- A sliding arm that sets a cutting head sideways on a crawler, moved by a hand-turned pinion.
- Datum: the pinion's axis; y along the bar, outboard positive, at the slide's zero setting.
- Guide: an 18 mm bore from y = −50 to 8.
- Pinion: module 0.7, 17 teeth, axis 14.25 mm in front of the bar's axis.
- Key: fixed behind the bar, 4.87 mm thick, from y = −62 to −52, tip 7.1 mm from the bar's axis. It must keep the bar from turning and end the travel.
- Head clamp: an 18 mm bore, y = 87 to 123.
- Travel: 65 mm in, 38 mm out.
- Bending: 30 N m at the guide's outboard end.
- Wet, abrasive slurry. 150 a year.

I start from cold-drawn 303 stainless tube, 17.95 mm outside and 10 mm bore, which resists the wet and is lighter than solid bar. It is 227 mm long. It fills the head clamp at one end, and at full reach it still covers the key at the other.

The rack is milled straight into the front, so nothing is bolted on. Its 54 gaps run from y = −44 to 73, several millimetres beyond both ends of travel.

The keyway in the back is 4.9 mm wide and 2.2 mm deep, 0.03 mm wider than the key, which keeps the bar from turning. With its round ends it is 117.4 mm long. Between the points where those ends meet the key's square corners lie the 103 mm of travel plus the key's 10 mm, so its ends are the stops.

Both cuts thin the tube. Even the 13.6 mm tube that lies inside them, taken alone, has a section modulus of 175 mm³. It would see 30,000 / 175 = 171 MPa, below the yield of cold-drawn 303.

CAD program (CadQuery, mm):

```python
"""Cross bar. A cold-drawn tube along Z, with z = 0 at the pinion; the rack faces +X.
z is the brief's y. The bar's, pinion's and key's Y constants count from the crawler's middle, 72 mm inboard of the pinion."""

import math
import cadquery as cq

SLIDE = 0.05  # play of a running or sliding fit, taken off the shaft
PRESSURE_ANGLE = 20
BAR_D = 18
BAR_BORE = 10
BAR_Y0 = -32
BAR_Y1 = 195
SLIDE_RANGE = (-65, 38)
RACK_M = 0.7
RACK_LINE = 8.3
PINION_Y = 72
RACK_GAPS = (-20, 33)  # first and last gap, counted from the pinion
GUIDE_KEY_T = 4.87
GUIDE_KEY_Y1 = 20
GUIDE_KEY_NOSE = 10
KEYWAY_W, KEYWAY_DEPTH = 4.9, 2.2  # in the back of the bar


def tan(degrees):
    return math.tan(math.radians(degrees))


def ring_section(bore, outside, width, edge):
    r, R = bore / 2, outside / 2
    return [(r, edge), (r + edge, 0), (R - edge, 0), (R, edge), (R, width - edge), (R - edge, width), (r + edge, width), (r, width - edge)]


RACK_PITCH = math.pi * RACK_M
KEYWAY_ROUND = math.sqrt(KEYWAY_W ** 2 - GUIDE_KEY_T ** 2) / 2  # how far the key's corners enter the keyway's round ends
KEYWAY_Z = (GUIDE_KEY_Y1 - GUIDE_KEY_NOSE - SLIDE_RANGE[1] + KEYWAY_ROUND - PINION_Y, GUIDE_KEY_Y1 - SLIDE_RANGE[0] - KEYWAY_ROUND - PINION_Y)

root, over = RACK_LINE - 1.25 * RACK_M, RACK_LINE + 1.5 * RACK_M
width = lambda x: RACK_PITCH / 4 + (x - RACK_LINE) * tan(PRESSURE_ANGLE)

bar = (
    cq.Workplane("XZ", origin=(0, 0, BAR_Y0 - PINION_Y))
    .polyline(ring_section(BAR_BORE, BAR_D - SLIDE, BAR_Y1 - BAR_Y0, 0.8))
    .close()
    .revolve(360, (0, 0), (0, 1))
)

gaps = (
    cq.Sketch()
    .push([(0, k * RACK_PITCH) for k in range(RACK_GAPS[0], RACK_GAPS[1] + 1)])
    .polygon([(root, -width(root)), (over, -width(over)), (over, width(over)), (root, width(root)), (root, -width(root))])
)
rack = cq.Workplane("XZ").placeSketch(gaps).extrude(BAR_D / 2, both=True)

keyway = (
    cq.Workplane(cq.Plane((KEYWAY_DEPTH - BAR_D / 2, 0, sum(KEYWAY_Z) / 2), (0, 0, 1), (-1, 0, 0)))
    .slot2D(KEYWAY_Z[1] - KEYWAY_Z[0] + KEYWAY_W, KEYWAY_W)
    .extrude(KEYWAY_DEPTH)
)

result = bar.cut(rack).cut(keyway)
```
